Design the bracket that holds a small guide roller beside a lifting carriage and also meets the rubber buffers at the ends of travel. It is welded to a steel side plate. Measured out from that plate, the roller's track is at 105 mm, the 26 mm roller's M10 stud belongs at about 92 mm, and the 40 mm buffer is centred at 83 mm, above or below the bracket. The roller must be adjustable towards the track, because welded tracks vary by a millimetre or so. If the end switches fail, the drive and the carriage's weight can press the bracket against its buffer with 6.2 kN. The yearly need is 160, for dusty indoor use.

The buffer load decides the shape. At 83 mm from the weld, 6.2 kN makes 515 Nm, so I stand a plate on edge with its height in the direction of the force. A section 12 mm thick and 40 mm high has a modulus of 12 x 40² / 6 = 3200 mm³, which gives 161 MPa at the root. S235 carries that and welds well.

The bracket is 102 mm long, so its tip stays 3 mm short of the track, and its 12 mm edge still reaches across nearly the whole buffer.

The stud sits in a slot 10.4 mm wide that is open at the tip. It can move 3.5 mm back from its nominal place, and forward until the roller touches the track. The nut then clamps it on the 12 mm thickness. The laser cuts outline and slot in one go, and nothing needs machining afterwards.

The model, in OpenSCAD:

```openscad
// Roller block, drawn lying flat: y runs out from the side plate's face, x is the height in use, z the thickness.

$fn = 96;

HALF_WIDTH = 1200;
WALL = 5;
WEB_IN = HALF_WIDTH - WALL;
PLATE = 10;
SIDE_TRACK_T = 5;
SIDE_OUT = 1075 + PLATE;
SIDE_ROLLER_D = 26;
BLOCK_W = 12;
BLOCK_H = 40;
BLOCK_L = 102;
SIDE_ROLLER_X = WEB_IN - SIDE_TRACK_T - SIDE_ROLLER_D / 2 - 0.1;
CORNER_R = 3;
eps = 0.01;

// A plate from y = 0, with its two far corners rounded.
module outline(width, length, radius) {
    hull() {
        translate([-width / 2, 0])
            square([width, length - radius]);
        for (side = [-1, 1])
            translate([side * (width / 2 - radius), length - radius])
                circle(r = radius);
    }
}

// A slot along y, centred, by its overall length.
module oblong(length, width) {
    hull()
        for (end = [-1, 1])
            translate([0, end * (length - width) / 2])
                circle(d = width);
}

// its slot lets the side roller be set to the track
module arm() {
    difference() {
        linear_extrude(height = BLOCK_W, center = true)
            outline(BLOCK_H, BLOCK_L, CORNER_R);
        translate([0, BLOCK_L, 0])
            linear_extrude(height = BLOCK_W + 2 * eps, center = true)
                oblong(2 * (BLOCK_L + SIDE_OUT - SIDE_ROLLER_X) + 17, 10.4);
    }
}

arm();
```
